A holding brake on a motor shaft needs an air gap of 0.2 mm. The parts that set it vary, so the fitter measures each unit and fills the difference between the shaft's end and the brake disc.

- Difference to fill: 0.1 to 0.7 mm, usually about 0.5 mm.
- Shaft end: 48 mm across, bore 34 mm.
- Disc: recess 48 mm across, with a 0.4 mm corner radius at its floor.
- Six M2.5 screws on a 40 mm circle from 0°, and one 3 mm dowel on the same circle at 30°, pass through.
- The screws clamp the joint, which passes 6 N m.
- A 29.5 mm tube runs through the middle.
- Dry air, inside a closed housing.
- One per unit, 300 units a year, in mixed thicknesses.

Thickness is the only size that changes, so the part is a flat ring cut by laser from 304 shim stock. The stock sets the thickness, and one cutting program serves every value; 0.5 mm is the usual one. Stainless steel needs no coating, which would add to the thickness.

The outside is 47 mm. In the 48 mm recess that leaves 0.5 mm all round, so the edge stays clear of the 0.4 mm corner radius and the shim lies flat. The 34 mm bore matches the shaft's.

Screw holes are 2.9 mm and the dowel hole 3.1 mm. The shim therefore drops over the dowel with its holes in line, either side up, and the clamped faces carry the torque by friction.

CAD program (build123d, mm):

```python
"""Brake shim."""

from math import cos, radians, sin
from build123d import *

CLEAR = {1.6: 1.8, 2: 2.2, 2.5: 2.9, 3: 3.4, 4: 4.5, 5: 5.5, 6: 6.6}
DOWEL_HOLE_D = 3.1
SHAFT_BORE = 34
DISC_PCD = 40
DISC_SCREWS = 6
BRAKE_SHIM_D, BRAKE_SHIM_T = 47, 0.5  # picked from 0.1 to 0.7 to set the air gap


def polar(radius, angle):
    return radius * cos(radians(angle)), radius * sin(radians(angle))


def bolt_circle(pcd, count, start=0):
    return [polar(pcd / 2, start + 360 * k / count) for k in range(count)]


DISC_POINTS = bolt_circle(DISC_PCD, DISC_SCREWS)
DISC_PIN_POINTS = bolt_circle(DISC_PCD, 1, 180 / DISC_SCREWS)
BRAKE_SHIM_HOLES = (DISC_POINTS, CLEAR[2.5]), (DISC_PIN_POINTS, DOWEL_HOLE_D), ([(0, 0)], SHAFT_BORE)

with BuildPart() as shim:
    with BuildSketch():
        Circle(BRAKE_SHIM_D / 2)
        for points, d in BRAKE_SHIM_HOLES:
            with Locations(points):
                Circle(d / 2, mode=Mode.SUBTRACT)
    extrude(amount=BRAKE_SHIM_T)

result = shim.part
```
